Two of these supports, one behind the other, carry a stainless water reservoir 190 mm wide inside an autoclave's cabinet, with its flat underside 335.8 mm above the steel base. Each stands over two M4 nuts in the base, 60 mm to either side of the reservoir's centre line, and cables pass about 95 mm to either side of that line. The full reservoir with its valves weighs about 13 kg and puts about 85 N on the rear support, and it must stand steady while pipes are fitted, before the cabinet roof holds its top; 1,200 are needed a year.

A reservoir this high above the base needs supports that are tall and light, with a flat face at each end. Each leg is one sheet folded into a C: a web 335.8 mm high and two 25 mm flanges. The upper flange is welded under the reservoir, so it is stainless 304 as well. The lower one has two 5 mm holes for M4 screws, 16 mm from the web's outer face, where the heads clear the bend.

The sheet is 2 mm thick and 170 mm wide, which leaves about 10 mm to the cables on each side. Free to sway but held square at both ends, one leg buckles at π² x 200,000 x 113 / 335.8² = 1,980 N, against 85 N. Sway decides the thickness: the pair resists a push from front or back with 14 N per mm. In 1 mm sheet that would fall to an eighth, and the reservoir would rock while its pipes are tightened.

Laser-cutting and two bends need no special tool.

The model, in FreeCAD:

```python
"""Tank leg. z = 0 is the bench under the autoclave; the leg stands on the steel base at z = DECK, 44.2 mm higher."""

import FreeCAD as App
import Part
from FreeCAD import Vector

BOTTOM = 40
SKIN = 1.2
SHEET = 2
HEAVY = 3
BASE_Z = BOTTOM + SKIN
DECK = BASE_Z + HEAVY
TANK_Z = 380
LEG_W, LEG_FOOT = 170, 25
DECK_SCREWS = [(dx, 16, DECK) for dx in (-60, 60)]


def bend_edges(shape, y):
    """The edges across the leg at this y."""
    return [e for e in shape.Edges
            if abs(e.BoundBox.XLength - LEG_W) < 0.01 and abs(e.CenterOfMass.y - y) < 0.01]


# Sheet of thickness SHEET, with square bends of inside radius SHEET
points = [
    (LEG_FOOT, TANK_Z),
    (0, TANK_Z),
    (0, DECK),
    (LEG_FOOT, DECK),
    (LEG_FOOT, DECK + SHEET),
    (SHEET, DECK + SHEET),
    (SHEET, TANK_Z - SHEET),
    (LEG_FOOT, TANK_Z - SHEET),
]
outline = Part.makePolygon([Vector(-LEG_W / 2, y, z) for y, z in points + points[:1]])
leg = Part.Face(outline).extrude(Vector(LEG_W, 0, 0))
leg = leg.makeFillet(SHEET, bend_edges(leg, SHEET))
leg = leg.makeFillet(2 * SHEET, bend_edges(leg, 0))

holes = [Part.makeCylinder(5 / 2, SHEET, Vector(*p)) for p in DECK_SCREWS]
result = leg.cut(holes)

Part.show(result)
```
